The connector box at the foot of an industrial robot is closed by a flat steel plate. This part seals the joint against coolant mist, to IP54. Positions are x, y from the box's centre.

- The box's rim is 137 by 260 mm outside, corners of 4 mm, wall 6 mm.
- Six M5 screws at x = ±61 and y = 0 and ±122, in bosses that merge with the wall and are 11 mm across at the rim.
- The tips of M4 screws come about 1 mm through the plate. The nearest to a corner are at x = ±48, y = -114, and nothing may lie under them.
- The joint is opened now and then for service, and the seal should be used again.
- Needed: 400 a year.

The joint is flat, so a flat sheet gasket is enough and the box needs no groove. It is 1 mm NBR, which stands oil and coolant, and is screwed down to 0.85 mm. A laser cuts it from sheet without a die.

The outline follows the rim. The window is 109 by 246 mm. That leaves 7 mm of rubber on the short sides, just over the 6 mm wall. The long sides are 14 mm wide, so that the rubber also covers the bosses and closes round each 5.5 mm hole, with 3.75 mm left inside the middle ones.

The window's corners are cut off at 10 mm. This keeps broad rubber round the corner screws, and still clears the nearest M4 tips by about 2 mm.

The model, in CadQuery:

```python
"""Box gasket."""

import cadquery as cq

CLEAR = {3: 3.4, 4: 4.5, 5: 5.5, 6: 6.6, 8: 9, 10: 11}

NECK_Z = (8, 145)
BOX_HALF = 130
BOX_HIGH = (NECK_Z[1] - NECK_Z[0]) / 2
GASKET_T = 1
BOX_SCREWS = [(z, y) for z in (-61, 61) for y in (-122, 0, 122)]

opening = (
    cq.Workplane("XY")
    .rect(2 * (BOX_HIGH - 14), 2 * (BOX_HALF - 7))
    .extrude(GASKET_T)
    .edges("|Z")
    .chamfer(10)
)

result = (
    cq.Workplane("XY")
    .rect(2 * BOX_HIGH, 2 * BOX_HALF)
    .extrude(GASKET_T)
    .edges("|Z")
    .fillet(4)
    .faces(">Z")
    .workplane(origin=(0, 0, GASKET_T))
    .pushPoints(BOX_SCREWS)
    .hole(CLEAR[5])
    .cut(opening)
)
```
